- Holds two couplings on a robot's upper arm, where the gripper's cable and air hose plug in. That cable and hose wear, and are changed there.
- It's screwed to a flat pad with two M6, 20 mm apart across the arm.
- Each coupling is a bulkhead type with an M16 × 1.5 thread, a hexagon of 19 across flats on one side and a nut of the same size on the other. They point along the arm.
- The hose coupling reaches 18 mm back from its seat, and its hose must pass above the M6 heads.
- Both nuts need a spanner.
- A snagged hose may pull with 100 N.
- Dust and splashing water; 1,000 a year.

A strip of 4 mm steel, bent once, gives a foot for the screws and an upright wall for the couplings. At this volume laser and press brake need no tool of their own. It's tumbled and then zinc-plated against the splashing.

The two 16.5 mm holes are 32 mm apart. The hexagons measure 22 mm over their corners, so 10 mm stay free between them for a spanner. With 7.75 mm of metal outside each hole, the bracket is 64 mm wide.

The holes' centres are 38 mm above the pad. The M6 heads end at 10 mm, so the hose runs over them with room to spare. The wall stands 17 mm from the screws' line, which leaves their heads clear of the bend.

A pull of 100 N bends the wall at its foot with 3.4 N m. Its section modulus there is 64 × 4² / 6 = 171 mm³, so the stress is 20 MPa.

CAD program (CadQuery, mm):

```python
"""Coupling bracket."""

import cadquery as cq

CLEAR = {3: 3.4, 4: 4.5, 5: 5.5, 6: 6.6, 8: 9, 10: 11, 12: 13.5, 16: 17.5, 24: 28}
BRACKET_T = 4
BRACKET_H = 56
BRACKET_PITCH = 20
BRACKET_HEEL = -11
BRACKET_RISER = 17
COUPLING_W = 64
COUPLING_PITCH = 32
COUPLING_H = 38
BULKHEAD_HOLE = 16.5


def folded(heel, riser, height, thickness, width):
    """A strip along Y, bent at an inner radius of one thickness."""
    return (
        cq.Workplane("XZ")
        .polyline([
            (heel, 0),
            (riser + thickness, 0),
            (riser + thickness, height),
            (riser, height),
            (riser, thickness),
            (heel, thickness),
        ])
        .close()
        .extrude(width / 2, both=True)
        .edges(cq.selectors.NearestToPointSelector((riser, 0, thickness)))
        .fillet(thickness)
        .edges("|Y and >X and <Z")
        .fillet(2 * thickness)
    )


base_holes = (
    cq.Workplane("XY")
    .rarray(1, BRACKET_PITCH, 1, 2)
    .circle(CLEAR[6] / 2)
    .extrude(BRACKET_T)
)
bulkhead_holes = (
    cq.Workplane("YZ", origin=(BRACKET_RISER, 0, 0))
    .pushPoints([(COUPLING_PITCH / 2, COUPLING_H), (-COUPLING_PITCH / 2, COUPLING_H)])
    .circle(BULKHEAD_HOLE / 2)
    .extrude(BRACKET_T)
)

result = (
    folded(BRACKET_HEEL, BRACKET_RISER, BRACKET_H, BRACKET_T, COUPLING_W)
    .cut(base_holes)
    .cut(bulkhead_holes)
)
```
